Front wall of a slide-in power module; it carries fan, mains inlet, lamp and handle. Millimetres: x from the case's left side, z from its underside, y back from the panel's face.
- Case inside: floor z 0.8, cover z 39.2, right wall x 79.2. Floor and cover are cut away left of x 42.9.
- Fan 40 x 40 at (22.7, 20), blades between diameters 20 and 38, holes 32 apart: M3 screws below, 4 mm above.
- Inlet at (56, 20): opening 20 x 27.5. Lamp at (73, 26): 3.1.
- M3 screws enter through cover (x 58, y 4.4), floor (x 49, y 5) and right wall (y 5, z 27).
- The left wall's flange lies in front, x 0 to 3.5; the cover's lip, right of x 67.3.
- A latch moves in the lower right corner, up to z 17; stop it at x 74.6.
- 200 N forward at the lower fan holes.
- No 12 mm finger may enter the fan.
- 100,000 a year.

Four jobs share one flat face, so I stamp it from 0.8 mm galvanised steel in a progressive die.

The fan fills the case's height, so left of x 42.7 the panel is a plain plate from z 0.4 to 39.6. Its left edge reaches in behind the wall's flange with an overlap of 1.85 mm, and the flange takes part of the pull. To the right, tabs fold back along the floor, cover and right wall. Each has an extruded collar tapped M3, giving 1.8 mm of thread where the sheet alone gives 0.8. The top tab ends at x 66.1, short of the cover's lip.

The outlet is four openings between 2.2 mm diagonal spokes. They are 9 mm wide across the blades, too narrow for the finger, and leave about 725 mm² for air. The lower fan holes are 3.4 mm and the upper ones 4.3, to suit their screws. The lower right corner is cut out up to z 17.2, and its edge at x 74.6 is the latch's stop.

The model, in CadQuery:

```python
"""Front panel. Carries fan, handle, inlet and lamp."""

import cadquery as cq

W = 80
H = 40
T, R = 0.8, 0.8  # sheet and inside bend radius
BEND = T + R
GAP = 0.05  # between sheets that lie on each other
RELIEF = 1.2
WALL_H = 39.6
TAB_L = 8.4
TOP_SCREW = (58, 4.4)
FLOOR_SCREW, PANEL_SCREW = (49, 5), (5, 27)
COLLAR_H, M3 = 1, 3  # tapped collars
LIP_X = 67.3
SPOKE, OUTLET_H = 2.2, 36.4  # four openings over the fan's blades
FAN = 40
FAN_PITCH = 32
FAN_BORE = 38
FAN_HUB = 20
FAN_X, FAN_Z = 22.7, H / 2
FAN_BAY = (42.9, 29)
FAN_LEFT, FAN_RIGHT = FAN_X - FAN_PITCH / 2, FAN_X + FAN_PITCH / 2
FAN_LOW, FAN_HIGH = FAN_Z - FAN_PITCH / 2, FAN_Z + FAN_PITCH / 2
INLET_X = 56
INLET_Z = H / 2
INLET_CUT = (20, 27.5)
LAMP, LAMP_D = (73, 26), 3.1
LATCH_SLOT_X = 74.6
LATCH_SLOT_Z = 17.2


def folded(origin, out, normal, length):
    """Tab folded back from the sheet's edge; the bend starts at origin and runs out."""
    return (
        cq.Workplane(cq.Plane(origin, out, normal))
        .moveTo(-1, 0)
        .lineTo(0, 0)
        .tangentArcPoint((BEND, BEND), relative=False)
        .lineTo(BEND, TAB_L)
        .lineTo(R, TAB_L)
        .lineTo(R, BEND)
        .tangentArcPoint((0, T), relative=False)
        .lineTo(-1, T)
        .close()
        .extrude(length)
    )


def panel_seats(depth=0):
    """Seats of the screws that hold the front panel: top, floor, right wall."""
    return [
        cq.Plane((*TOP_SCREW, H - depth), normal=(0, 0, 1)),
        cq.Plane((*FLOOR_SCREW, depth), normal=(0, 0, -1)),
        cq.Plane((W - depth, *PANEL_SCREW), normal=(1, 0, 0)),
    ]


left, step, right = BEND + GAP, FAN_BAY[0] - 0.2, W - T - GAP - BEND
foot, low, high = H - WALL_H, T + GAP + BEND, H - T - GAP - BEND

# drawn with the spokes along the axes, then turned 45 degrees
outlet = (
    cq.Sketch()
    .circle(FAN_BORE / 2)
    .circle(FAN_HUB / 2, mode="s")
    .rect(FAN, SPOKE, mode="s")
    .rect(SPOKE, FAN, mode="s")
    .clean()
    .vertices()
    .fillet(1)
    .reset()
    .rect(FAN, OUTLET_H, angle=-45, mode="i")
    .moved(cq.Location((0, 0, 0), (0, 0, 1), 45))
)
inlet = cq.Sketch().rect(*INLET_CUT).vertices().fillet(1)

panel = (
    cq.Workplane("XZ")
    .polyline([
        (left, foot), (step, foot), (step, low), (LATCH_SLOT_X, low), (LATCH_SLOT_X, LATCH_SLOT_Z),
        (right, LATCH_SLOT_Z), (right, high), (step, high), (step, WALL_H), (left, WALL_H),
    ])
    .close()
    .extrude(-T)
    .pushPoints([(step + RELIEF / 2, low), (step + RELIEF / 2, high)])
    .slot2D(3 * RELIEF, RELIEF, 90)
    .cutBlind(-T)
    .pushPoints([(INLET_X, INLET_Z)])
    .placeSketch(inlet)
    .cutBlind(-T)
    .pushPoints([LAMP])
    .circle(LAMP_D / 2)
    .cutBlind(-T)
    .pushPoints([(FAN_LEFT, FAN_LOW), (FAN_RIGHT, FAN_LOW)])
    .circle(1.7)
    .cutBlind(-T)
    .pushPoints([(FAN_LEFT, FAN_HIGH), (FAN_RIGHT, FAN_HIGH)])
    .circle(2.15)
    .cutBlind(-T)
    .pushPoints([(FAN_X, FAN_Z)])
    .placeSketch(outlet)
    .cutBlind(-T)
)

# tabs: right, floor, top
lip_end = LIP_X - RELIEF
panel = (
    panel
    .union(folded((right, 0, LATCH_SLOT_Z), (1, 0, 0), (0, 0, 1), high - LATCH_SLOT_Z))
    .union(folded((step + RELIEF, 0, low), (0, 0, -1), (1, 0, 0), LATCH_SLOT_X - step - RELIEF))
    .union(folded((lip_end, 0, high), (0, 0, 1), (-1, 0, 0), lip_end - step - RELIEF))
)

# Extruded holes, tapped M3.
for seat in panel_seats(T + GAP):
    collar = cq.Workplane(seat).circle((M3 + T) / 2).extrude(-(T + COLLAR_H))
    bore = cq.Workplane(seat).circle(M3 / 2).extrude(-(T + COLLAR_H))
    panel = panel.union(collar).cut(bore)

result = panel
```
